The slider of a small lift carries a magnet tool out in front, where it passes down beside the bridge to reach the board. Design the arm between them; a single one is needed. Datum: the slider's front face, midway between its two screws; x forward, z up, mm.

- Slider: M3 threads at ±9.5 sideways.
- Tool: a threaded bush, M8 x 1, upright at x 37.5, its flange seated at z -41 from below, with a 13 mm nut above. A stem slides up through it and needs a clip fitted by hand.
- At the bottom of the stroke a plate lies at z -10, reaching to x 13.5. Further down, parts of the carriage reach to x 18.
- A stalled lift pushes the tool up with 119 N.
- Keep it light; it rides on the slider.

The arm has to go forward over the plate, then down in front of the carriage. Two cheeks of that shape, joined by a floor, are stiff upright and leave the front and back open for fingers to fit nut and clip.

It is all one piece of 2 mm S355, cut by laser. Two tabs are bent first, then the cheeks up from the floor, and it is painted black.

The arms are 18 mm high, so they pass the plate by 1 mm at the bottom of the stroke. The legs start at x = 27.5, more than 9 mm ahead of the carriage's parts. The floor is 40 x 20 mm with an 8.2 mm hole for the bush.

At a stall the moment is 119 × 37.5 = 4.5 N m. The tabs pivot on their upper edge, 9 mm above the screws, so each M3 pulls 250 N. Bending over 9.5 mm, a tab sees about 200 MPa against a yield of 355.

The cheeks also have a pattern of small holes.

The model, in CadQuery:

```python
"""Tool bracket."""

import cadquery as cq

CLEARANCE = {2: 2.4, 3: 3.4, 4: 4.5, 5: 5.5}
SHEET_T = 2  # the bent steel brackets
SWITCH_HOLE = 8.2
TOOL_SCREWS = (-9.5, 9.5)
TOOL_W, TOOL_ARM_H, TOOL_X, TOOL_LEG, TOOL_FLOOR, TOOL_TAB, TOOL_CORNER = 40, 18, 37.5, 20, -41, 4, 6
TOOL_HOLES = [(TOOL_X, 0, 4), *[(TOOL_X + x, z, 2.5) for x, z in ((6, 0), (-6, 0), (0, 6), (0, -6))],
              (TOOL_X - 15, 0, 3), (TOOL_X - 27, 0, 3), (TOOL_X, -15, 3), (TOOL_X, -30, 3)]  # x, z, diameter

leg, past = (TOOL_X - TOOL_LEG / 2, TOOL_X + TOOL_LEG / 2), 3 * SHEET_T
inner_w = TOOL_W - 2 * SHEET_T

# the two cheeks, between the bends
cheeks = (
    cq.Workplane("XZ")
    .polyline([(past, -TOOL_ARM_H / 2), (leg[0], -TOOL_ARM_H / 2), (leg[0], TOOL_FLOOR + past), (leg[1], TOOL_FLOOR + past),
               (leg[1], TOOL_ARM_H / 2), (past, TOOL_ARM_H / 2)])
    .close()
    .extrude(TOOL_W / 2, both=True)
    .edges("|Y and >X and >Z")
    .fillet(TOOL_CORNER)
)
for x, height, d in TOOL_HOLES:
    cheeks = cheeks.cut(cq.Workplane("XZ").center(x, height).circle(d / 2).extrude(TOOL_W, both=True))
cheeks = cheeks.cut(cq.Workplane("XZ").rect(4 * TOOL_X, 4 * TOOL_X).extrude(inner_w / 2, both=True))

# the floor and its bends, with an inside radius of one thickness
floor = (
    cq.Workplane("XY", origin=(TOOL_X, 0, TOOL_FLOOR))
    .box(TOOL_LEG, TOOL_W, past, centered=(True, True, False))
    .edges("|X and <Z")
    .fillet(2 * SHEET_T)
)
floor = floor.cut(
    cq.Workplane("XY", origin=(TOOL_X, 0, TOOL_FLOOR + SHEET_T))
    .box(2 * TOOL_LEG, inner_w, past, centered=(True, True, False))
    .edges("|X and <Z")
    .fillet(SHEET_T)
)

# the front tabs and their bends
tabs = (
    cq.Workplane("XY")
    .box(past, TOOL_W, TOOL_ARM_H, centered=(False, True, True))
    .edges("|Z and <X")
    .fillet(2 * SHEET_T)
)
tabs = tabs.cut(
    cq.Workplane("XY", origin=(SHEET_T, 0, 0))
    .box(past, inner_w, 2 * TOOL_ARM_H, centered=(False, True, True))
    .edges("|Z and <X")
    .fillet(SHEET_T)
)
tabs = tabs.cut(cq.Workplane("XY").box(2 * past, 2 * TOOL_TAB, 2 * TOOL_ARM_H))

bracket = cheeks.union(floor).union(tabs)

# screw holes in the tabs and the switch hole in the floor
bracket = bracket.cut(
    cq.Workplane("YZ").pushPoints([(v, 0) for v in TOOL_SCREWS]).circle(CLEARANCE[3] / 2).extrude(SHEET_T)
)
bracket = bracket.cut(
    cq.Workplane("XY", origin=(TOOL_X, 0, TOOL_FLOOR)).circle(SWITCH_HOLE / 2).extrude(SHEET_T)
)

result = bracket
```
